- Left-hand rail of a level roller bed that lifts out of a mobile robot as one unit. 50 a year.
- Datum: bed centre, on top of the two cross beams that it stands on; y to the left.
- 13 rollers at 76.2 mm pitch, 40 mm thick, axes at z 42, ends at y 330. Twelve have spindles tapped M6. The middle one is driven and has an M12 shaft with 10 mm flats, whose 3 N·m must be held.
- Beams: M6 threads at x ±315, y 347, reached from above only.
- A fixed panel stands at y 360.
- Bins 600 mm wide must be kept on the rollers.
- Two light sensors look across the bed just over the rollers, at x ±419: M3, 22 mm apart, at y 316.
- Three leads of up to 4.5 mm pass from outside to inside between two rollers, near x 343, through a snap-in grommet made for a 16 mm hole in 3 mm sheet.
- Load: 125 N at the middle roller.

The foot must point outward, where a driver reaches the screws from above, and the guide must point inward over the rollers' ends. That is a Z section, bent from laser-cut 3 mm 5052-H32, 970 mm long.

The foot ends at y 356, 4 mm short of the panel, so the bed lifts straight out. The top flange reaches in to y 305 and leaves a 600 mm bin 5 mm of play on this side. Its top is 6 mm above the rollers. The sensors sit on it, in clinch nuts.

Twelve 6.6 mm holes take the spindles' screws, which tie the rail to the rollers. The middle hole is 12.5 mm with flats 10.5 mm apart, so the motor's torque goes into the web and not only into its nut. The leads pass a 16 mm hole halfway between two rollers. Flange corners are rounded by 6 mm, so that a bin doesn't catch as it comes in.

CAD program (FreeCAD, mm):

```python
"""Cable rail. Here z starts at the robot's floor: the top of the cross beams, the brief's datum, lies at z 436 (BEAM_Z)."""

import FreeCAD as App
import Part
from FreeCAD import Vector

CLEAR = {3: 3.4, 4: 4.5, 5: 5.5, 6: 6.6, 8: 9, 10: 11}  # clearance holes, ISO 273 medium
CLINCH_HOLE = {3: 4.2, 4: 5.4, 5: 6.4, 6: 8.7, 8: 10.5}
THIN, MEDIUM, THICK = 2, 3, 4  # sheet for the covers and hatch, for brackets and rails, and for the chassis
BEND_R = {THIN: 2, MEDIUM: 4, THICK: 5}
EDGE_BREAK = 0.3  # on cut edges that a hand meets
BASE_TOP = 300
PROFILE = 40
LEG_L = 56
LEG_X = 315
TIE_Z = BASE_TOP + PROFILE + LEG_L
BEAM_Z = TIE_Z + PROFILE
ROLLERS = 13
ROLLER_PITCH = 76.2
ROLLER_D = 40
ROLLER_XS = [(k - ROLLERS // 2) * ROLLER_PITCH for k in range(ROLLERS)]
LOWER_Z = 478
BED_W, BED_L, BED_GUARD_Y = 660, 970, 305  # between its webs; their top flanges guide the bins
BED_TOP = LOWER_Z + ROLLER_D / 2 + 2 * MEDIUM
BED_FOOT_Y, BED_SCREW_Y = 356, 347  # its feet stand on the cross beams
BED_WAY, BED_WAY_D = (4.5 * ROLLER_PITCH, 470), 16  # where the leads pass the web
BED_EYE_X, BED_EYE_Y = 5.5 * ROLLER_PITCH, 316
MOTOR_ROLLER = ROLLERS // 2
STUB_M = 12
STUB_FLATS = 10
EYE_HOLES = 22
SIDES = (-1, 1)
Y_AXIS, Z_AXIS = Vector(0, 1, 0), Vector(0, 0, 1)


def outer_r(t):
    return BEND_R[t] + t


def holes(axis, d, spots, depth=THICK):
    """Plugs to cut holes with, reaching depth to both sides of the spots."""
    return [Part.makeCylinder(d / 2, 2 * depth, Vector(*spot) - axis * depth, axis) for spot in spots]


def bed_rail():
    """A Z section: its foot points outward, where a driver reaches the screws from above, and its top flange over the rollers' ends."""
    inside = BED_W / 2
    outside = inside + MEDIUM
    foot_top, flange_bottom = BEAM_Z + MEDIUM, BED_TOP - MEDIUM
    section = [
        (BED_FOOT_Y, BEAM_Z),
        (inside, BEAM_Z),
        (inside, flange_bottom),
        (BED_GUARD_Y, flange_bottom),
        (BED_GUARD_Y, BED_TOP),
        (outside, BED_TOP),
        (outside, foot_top),
        (BED_FOOT_Y, foot_top),
    ]
    points = [Vector(-BED_L / 2, y, z) for y, z in section]
    rail = Part.Face(Part.makePolygon(points + points[:1])).extrude(Vector(BED_L, 0, 0))

    # both faces of the sheet at its two bends
    for radius, bends in (
        (outer_r(MEDIUM), [Vector(0, inside, BEAM_Z), Vector(0, outside, BED_TOP)]),
        (BEND_R[MEDIUM], [Vector(0, outside, foot_top), Vector(0, inside, flange_bottom)]),
    ):
        edges = [e for e in rail.Edges if any(e.CenterOfMass.distanceToPoint(p) < 0.01 for p in bends)]
        rail = rail.makeFillet(radius, edges)

    # upright edges at the free corners of the foot and the top flange
    corners = [
        e for e in rail.Edges
        if abs(e.BoundBox.ZLength - MEDIUM) < 0.01 and abs(e.Length - MEDIUM) < 0.01
        and min(abs(e.CenterOfMass.y - y) for y in (BED_GUARD_Y, BED_FOOT_Y)) < 0.01
    ]
    rail = rail.makeFillet(6, corners)

    web, foot = inside + MEDIUM / 2, BEAM_Z + MEDIUM / 2
    plugs = holes(Y_AXIS, CLEAR[6], [(x, web, LOWER_Z) for x in ROLLER_XS])
    plugs += holes(Z_AXIS, CLEAR[6], [(way * LEG_X, BED_SCREW_Y, foot) for way in SIDES])
    return rail.cut(plugs)


BED_EYE_NUTS = [(way * BED_EYE_X + step * EYE_HOLES / 2, BED_EYE_Y, BED_TOP) for way in SIDES for step in SIDES]


def flatted(spot, d, flats, depth=THICK):
    """Round plug along y with two flats across x."""
    x, y, z = spot
    plug = holes(Y_AXIS, d, [spot], depth)[0]
    return plug.common(Part.makeBox(flats, 2 * depth + 2, d + 2, Vector(x - flats / 2, y - depth - 1, z - d / 2 - 1)))


def cable_rail():
    """The left side of the roller bed: it carries the light sensors, and the flats in its middle hole take the motor's torque."""
    web = (BED_W + MEDIUM) / 2
    rail = bed_rail()
    rail = rail.cut(flatted((ROLLER_XS[MOTOR_ROLLER], web, LOWER_Z), STUB_M + 0.5, STUB_FLATS + 0.5))
    plugs = holes(Y_AXIS, BED_WAY_D, [(BED_WAY[0], web, BED_WAY[1])])
    plugs += holes(Z_AXIS, CLINCH_HOLE[3], BED_EYE_NUTS)
    return rail.cut(plugs).removeSplitter().Solids[0]


as_cut = cable_rail()
t = MEDIUM

# the sheet's outline: where its broad faces and bends meet the narrow cut faces
cut_faces, broad_faces = [], []
for face in as_cut.Faces:
    narrow = 2 * face.Area < t * face.OuterWire.Length
    (cut_faces if narrow else broad_faces).append(face)
cut_edges = [edge for face in cut_faces for edge in face.Edges]
outline = [
    edge for face in broad_faces for edge in face.OuterWire.Edges
    if any(edge.isSame(other) for other in cut_edges)
]

result = as_cut.makeChamfer(EDGE_BREAK, outline)
Part.show(result)
```
